A robot's travel axle is driven by an 08B-1 roller chain from a 15-tooth sprocket and must turn 1.8 times slower, with up to 180 N·m when the motor's brake catches. Along the 50 mm axle, measured from the robot's middle plane, a lock nut bears on the wheel at 132 mm, a 14 x 9 mm key with round ends lies from 138 to 178 mm, the chain is centred at 157.3 mm, and at 180 mm a bearing's inner ring has to be clamped without touching its outer ring, which begins at 72 mm diameter. The yearly need is 200.

The ratio sets 15 x 1.8 = 27 teeth, and so a pitch radius of 54.7 mm. At 180 N·m the chain pulls with 3.3 kN. C45 steel suits the teeth and the keyway; I turn the blank, mill the teeth and broach the bore.

The hub is also a spacer. It runs the full 48 mm from nut to bearing, so the nut's force passes through it to the inner ring. A 2 mm chamfer leaves a 62 mm end face, 5 mm clear of the outer ring all round.

With its round ends taken off, the key bears on 26 mm of length and 3.5 mm of height: 7200 N / 91 mm² = 79 MPa. A hub diameter of 66 mm leaves 3.4 mm of steel at the keyway's corners and stays well inside the chain. The teeth are 7.2 mm wide to enter between the chain's inner plates.

The part in CadQuery (millimetres):

```python
"""Axle sprocket."""

import math
import cadquery as cq

AXLE_D = 50
AXLE_BEARINGS = (180, 220)
SPROCKET_HUB_Y, SPROCKET_HUB_D = 132, 66
KEY = (14, 9)
KEY_DEPTH = 5.5
KEYWAY_TO = AXLE_D / 2 - KEY_DEPTH + KEY[1] + 0.3
CHAIN_PITCH = 12.7
TOOTH_WIDTH = 7.2
SEAT_R = 4.4
TOOTH_FLANK = 25
AXLE_TEETH = 27
SPROCKET_Y = 153.7


def polar(r, degrees):
    return r * math.cos(math.radians(degrees)), r * math.sin(math.radians(degrees))


def corners(section):
    """The (r, z) corners of a turned section that is given as (diameter, z) or (diameter, z, chamfer)."""
    points, out = [cq.Vector(row[0] / 2, row[1]) for row in section], []
    for k, (row, here) in enumerate(zip(section, points)):
        near = (points[k - 1], points[(k + 1) % len(points)])
        out += [here + (other - here).normalized() * row[2] for other in near] if len(row) > 2 else [here]
    return [(p.x, p.y) for p in out]


def half_section(section):
    """The sketch to revolve about z."""
    return cq.Workplane("XZ").polyline(corners(section)).close()


def notch(at, radius, flank, depth):
    """A tooth gap that opens toward +x: a round root about (at, 0) and straight flanks."""
    (x, y), (dx, dy) = polar(radius, 90 + flank), polar(depth, flank)
    return (
        cq.Workplane("XY")
        .moveTo(at + x, y)
        .threePointArc((at - radius, 0), (at + x, -y))
        .lineTo(at + x + dx, -y - dy)
        .lineTo(at + x + dx, y + dy)
        .close()
    )


def keyway(width, to):
    return cq.Workplane("XY").rect(to, width, centered=(False, True))


def pitch_radius(teeth):
    return CHAIN_PITCH / 2 / math.sin(math.pi / teeth)


def sprocket_d(teeth):
    return round(2 * pitch_radius(teeth) + 5)


TEETH_END = SPROCKET_Y + TOOTH_WIDTH
AXLE_SPROCKET_END = AXLE_BEARINGS[0]
AXLE_SPROCKET_SECTION = [
    (AXLE_D, SPROCKET_HUB_Y, 0.5), (SPROCKET_HUB_D, SPROCKET_HUB_Y, 1), (SPROCKET_HUB_D, SPROCKET_Y), (sprocket_d(AXLE_TEETH), SPROCKET_Y, 1),
    (sprocket_d(AXLE_TEETH), TEETH_END, 1), (SPROCKET_HUB_D, TEETH_END), (SPROCKET_HUB_D, AXLE_SPROCKET_END, 2), (AXLE_D, AXLE_SPROCKET_END, 0.5)]

gap = notch(pitch_radius(AXLE_TEETH), SEAT_R, TOOTH_FLANK, 5.5).extrude(AXLE_SPROCKET_END).val()
gaps = cq.Workplane("XY").polarArray(0, 0, 360, AXLE_TEETH).eachpoint(lambda loc: gap.moved(loc))

result = (
    half_section(AXLE_SPROCKET_SECTION)
    .revolve(360, (0, 0, 0), (0, 1, 0))
    .cut(gaps)
    .cut(keyway(KEY[0], KEYWAY_TO).extrude(AXLE_SPROCKET_END))
)
```
